A 25 × 37 × 7 ball bearing locates the rotor of a robot joint, and something has to hold its outer ring in the motor housing. The ring stands 0.1 mm proud of the housing's flat deck, and a spring pushes the rotor against the retaining part with 90 N. The wave generator of the joint's strain wave gear sits on the same shaft and, as it drives, thrusts the same way: in the largest joint, size 32 with ratio 120, by about 270 N at the peak torque of 430 N m. Around the bearing's axis the deck has M2.5 threads at 90°, 210° and 330° on radius 22. A brake bush with a 9 mm flange lies flush in the deck at 150° on radius 27.5 and must stay clear. A spinning collar, 33 mm across, starts 0.8 mm above the deck; a fixed wall stands round everything at radius 25.3. Clutch parts 36 mm across turn from 4.3 mm up, and a star 48 mm across from 6.5 mm up. Six joints an arm make 1,800 pieces a year.

A flat ring does this job. Its 34.5 mm bore covers the bearing's outer ring by 1.25 mm all round and clears the spinning collar by 0.75 mm. The outside, 50 mm, fits within the wall with 0.3 mm to spare.

Because the bearing stands 0.1 mm proud, the ring clamps the bearing before it touches the deck. The gear's thrust is 2 × 430 N m / 0.081 m × 0.07 × tan 20° = 270 N. With the spring's 90 N that makes 360 N, or 120 N for each of the three M2.5 screws. The lever from the bearing to the edge of a screw's head is about 2 mm, and 240 N mm on a 6 mm wide strip of 1.5 mm sheet gives 107 N/mm², about half the yield strength of 304. So the sheet is thick enough. The screws' heads stand outside the clutch and end 2.4 mm under the star.

A round notch of 10 mm diameter leaves the brake bush free and still leaves 5 mm of ring beside it. The notch also shows the fitter which way round the part goes.

The outline is flat with no formed features. At 1,800 a year it is laser cut from 304 and tumbled, with no stamping tool to pay for, and the stainless sheet needs no coating.

The part in build123d (millimetres):

```python
"""Bearing retainer."""

import math
from functools import cache
from build123d import *

CLEARANCE = {2: 2.4, 2.5: 2.9, 3: 3.4, 4: 4.5, 5: 5.5, 6: 6.6, 8: 9, 10: 11, 16: 17.5}
RETAINER_BORE, RETAINER_D, RETAINER_THICK, RETAINER_SCREW_R = 34.5, 50, 1.5, 22
BRAKE_R = 27.5
BRAKE_ANGLE = 150
SLEEVE_FLANGE = 9


def polar(r, angle):
    return r * math.cos(math.radians(angle)), r * math.sin(math.radians(angle))


def bolt_circle(r, count, start=None):
    """Places on a circle; the first lies at the start angle, or half a step from x if none is given."""
    start = 180 / count if start is None else start
    return [polar(r, start + k * 360 / count) for k in range(count)]


def retainer_screws():
    return bolt_circle(RETAINER_SCREW_R, 3, BRAKE_ANGLE + 60)


@cache
def make_bearing_retainer():
    with BuildPart() as retainer:
        with BuildSketch():
            Circle(RETAINER_D / 2)
            Circle(RETAINER_BORE / 2, mode=Mode.SUBTRACT)
            with Locations(polar(BRAKE_R, BRAKE_ANGLE)):
                Circle(SLEEVE_FLANGE / 2 + 0.5, mode=Mode.SUBTRACT)
            with Locations(*retainer_screws()):
                Circle(CLEARANCE[2.5] / 2, mode=Mode.SUBTRACT)
        extrude(amount=RETAINER_THICK)
    return retainer.part


result = make_bearing_retainer()
```
